A servo motor in a robot's upper arm drives the elbow through a toothed belt. This part holds the motor to the arm and lets the belt be tensioned. Take the motor's axis as datum, x along the belt.

- Arm: a flat bed 62 mm along x and 64 mm across, its corners 5.5 mm in radius, with M4 threads at x ±21, y ±25 mm. A slot in it with full round ends, 59.5 mm long along x and 55.5 mm wide, takes the motor's body, 54 mm in diameter.
- Motor: a pilot 24 mm in diameter and 2 mm long, and four M3 threads on a 38 mm circle at 45°.
- Tensioning: 2 mm either way along x.
- The pulley's near face turns 5.5 mm in front of the motor's mounting face. The belt is 36 mm across its outside there and runs off along x.
- Belt pull: up to 200 N.
- 300 a year.

A flat plate is enough: it bolts to the bed, and the motor hangs from it. It is laser cut from 4 mm 5052-H32, 58 x 62 mm with 5 mm corners. The 58 mm lies along the belt, so the plate can slide its 2 mm each way inside the 62 mm bed.

Four slots, 4.5 mm wide with 4 mm between their end centres, allow that travel. Their screws' washers, 9 mm across, stay 2.5 mm clear of the belt.

The pulley passes only 1.5 mm above the plate, and the belt overlaps the circle of the motor's screws. Those four holes are therefore countersunk, so that their heads lie flush.

The 24 mm pilot hole is reamed after cutting, because it centres the motor.

Four M4 screws at about 2.5 kN each hold 1,500 N by friction, against a belt pull of 200 N. The plate can't take that under bare heads: over a slot, each bears on only 9 mm², at about 270 MPa, and 5052-H32 yields at about 190 MPa. Each screw therefore has a washer 9 mm across and 0.8 mm thick, which brings the pressure down to about 85 MPa. The screws are 12 mm long, so that they reach 7.2 mm into the arm's bed, which is 8 mm thick there.

CAD program (CadQuery, mm):

```python
"""J3 motor plate."""

import cadquery as cq

CLEARANCE = {1.6: 1.8, 2: 2.4, 2.5: 2.9, 3: 3.4, 4: 4.5, 5: 5.5, 8: 9}
SUNK_HEAD = 2.24                       # ISO 10642: head over thread
J3_PLATE = (62, 58, 4)


def corners(a, b):
    return [(i * a, j * b) for i in (-1, 1) for j in (-1, 1)]


LARGE_PILOT = 24           # diameter
LARGE_BOLTS = (38, 3)      # circle, thread
TENSION = 2                # each motor plate slides so far to either side
J3_SLOTS = corners(21, 25)
J3_PLATE_SCREWS = 4        # thread

circle, m = LARGE_BOLTS

result = (
    cq.Workplane("XY")
    .box(J3_PLATE[1], J3_PLATE[0], J3_PLATE[2], centered=(True, True, False))
    .edges("|Z")
    .fillet(5)
    .faces(">Z")
    .workplane(origin=(0, 0, J3_PLATE[2]))
    .tag("top")
    .pushPoints(J3_SLOTS)
    .slot2D(2 * TENSION + CLEARANCE[J3_PLATE_SCREWS], CLEARANCE[J3_PLATE_SCREWS])
    .cutThruAll()
    # Motor pilot
    .workplaneFromTagged("top")
    .hole(LARGE_PILOT)
    # Motor screws
    .workplaneFromTagged("top")
    .polarArray(circle / 2, 45, 360, 4)
    .cskHole(CLEARANCE[m], SUNK_HEAD * m, 90)
)
```
